In our small gearmotor this gear turns the drive through a right angle and passes it on. Datum: its own pin's axis, with z 0 at the height of the motor's axis, which crosses it squarely.

The motor's acetal pinion has 8 teeth, module 0.5, and a tip radius of 2.6 mm; its teeth reach from 4 to 7.1 mm off the pin. The reduction here is 3:1. The next gear is acetal too: 24 teeth, module 0.5, profile shift −0.3, centre 8.25 mm away, from z −1.3 to 0.2. It must be driven at 2.67:1, and nothing else may touch it.

The pin is 1.5 mm steel. Below, a ring of 6 to 8 mm diameter supports the gear at z −4.04; above, a boss stops it at z 0.66. The motor's pinion pushes with up to 3.9 N, partly downward. Greased; 40,000 a year.

Both neighbours are acetal, so this gear is polyamide, injection moulded in one piece: a disc with 24 face teeth, and a 9-tooth pinion above.

The face teeth stand between radii of 5.6 and 6.7 mm, well within the motor pinion's length. Their flanks lean more as the radius grows, because an involute pinion meets them at a changing angle; plain straight teeth would touch at one end only. They are 1.15 mm high, and their tips pass 0.35 mm under the next gear.

The disc is 1.2 mm thick and flat underneath. It runs on the support ring, which keeps the pinion's push from tipping it out of mesh. The upper pinion reaches z 0.5, past the next gear's top face. Its profile is shifted out by 0.3 module to match that gear and strengthen its roots. The bore is 1.56 mm, free on the pin, with a chamfer for assembly.

CAD program (CadQuery, mm):

```python
"""Crown gear."""

import math
import cadquery as cq

GEAR_FIT = 0.06
LEAD_IN = 0.3
PIN_D = 1.5
STAGES = ((8, 24), (9, 24), (10, 20), (9, 27))  # teeth of pinion and wheel
MODULES = (0.5, 0.5, 0.5, 0.6)  # the last stage is coarser, for the torque when the gearmotor's output is held fast
SHIFTS = (0.3, 0.3, 0.2, 0.3)
PRESSURE_ANGLE, BACKLASH, TIP_RELIEF = 20, 0.1, 0.05
PINION_FOOT, WHEEL_FOOT = 0.25, 0.45  # height of the round root, in modules
CROWN_Z = (-4, -2.8, 0.5)  # underside, wheel's top, pinion's top
CROWN_R = 6.75
CROWN_TOOTH_H, CROWN_FOOT_H, CROWN_FOOT_FLARE = 1.15, 0.3, 0.05
CROWN_SECTIONS = ((5.6, 0.3, 0.6), (6, 0.36, 1), (6.7, 0.25, 1.33))  # a face tooth: radius, width at the tip and at the foot of the flank


def polar(r, degrees):
    return r * math.cos(math.radians(degrees)), r * math.sin(math.radians(degrees))


def gear_outline(stage, pinion):
    """Involute teeth, the first on +x. Pinions are shifted out and wheels in; each carries half of the backlash."""
    teeth, shift = (STAGES[stage][0], SHIFTS[stage]) if pinion else (STAGES[stage][1], -SHIFTS[stage])
    module, angle = MODULES[stage], math.radians(PRESSURE_ANGLE)
    pitch_r = module * teeth / 2
    base_r, root_r = pitch_r * math.cos(angle), pitch_r - module * (1.25 - shift)
    tip_r = pitch_r + module * (1 + shift) - (TIP_RELIEF if pinion else 0)
    thickness = module * (math.pi / 2 + 2 * shift * math.tan(angle)) - BACKLASH / 2

    def flank(r, tooth, side):
        roll = math.acos(min(1, base_r / r))
        half = thickness / (2 * pitch_r) + math.tan(angle) - angle - math.tan(roll) + roll
        return polar(r, 360 * tooth / teeth + side * math.degrees(half))

    foot_r = root_r + module * (PINION_FOOT if pinion else WHEEL_FOOT)
    radii = [foot_r, *[base_r + (tip_r - base_r) * (k / 4) ** 1.5 for k in range(5)]]
    outline = cq.Workplane("XY").moveTo(*flank(foot_r, 0, -1))
    for k in range(teeth):
        outline = (
            outline.spline([flank(r, k, -1) for r in radii[1:]], includeCurrent=True)
            .lineTo(*flank(tip_r, k, 1))
            .spline([flank(r, k, 1) for r in radii[-2::-1]], includeCurrent=True)
            .threePointArc(polar(root_r, 360 * (k + 0.5) / teeth), flank(foot_r, k + 1, -1))
        )
    return outline.close()


def crown_tooth():
    """A face gear's tooth on +x: its flanks lean further with the radius, as the pinion's involute asks."""
    face = CROWN_Z[1]
    sections = []
    for r, tip, foot in CROWN_SECTIONS:
        side = [(foot / 2 + CROWN_FOOT_FLARE, face), (foot / 2, face + CROWN_FOOT_H), (tip / 2, face + CROWN_TOOTH_H)]
        points = [*side, *[(-y, z) for y, z in reversed(side)]]
        sections.append(cq.Wire.makePolygon([cq.Vector(r, y, z) for y, z in points], close=True))
    return cq.Solid.makeLoft(sections, True)


under, face, top = CROWN_Z
teeth, tooth = gear_outline(1, True), crown_tooth()
crown = cq.Workplane("XY").polarArray(0, 0, 360, STAGES[0][1]).eachpoint(lambda loc: tooth.moved(loc))

result = (
    cq.Workplane("XY", origin=(0, 0, under))
    .circle(CROWN_R)
    .extrude(face - under)
    .union(crown)
    .union(teeth.extrude(top - face).translate((0, 0, face)))
    .faces("<Z")
    .workplane(origin=(0, 0, under))
    .cskHole(PIN_D + GEAR_FIT, PIN_D + GEAR_FIT + LEAD_IN, 90)
)
```
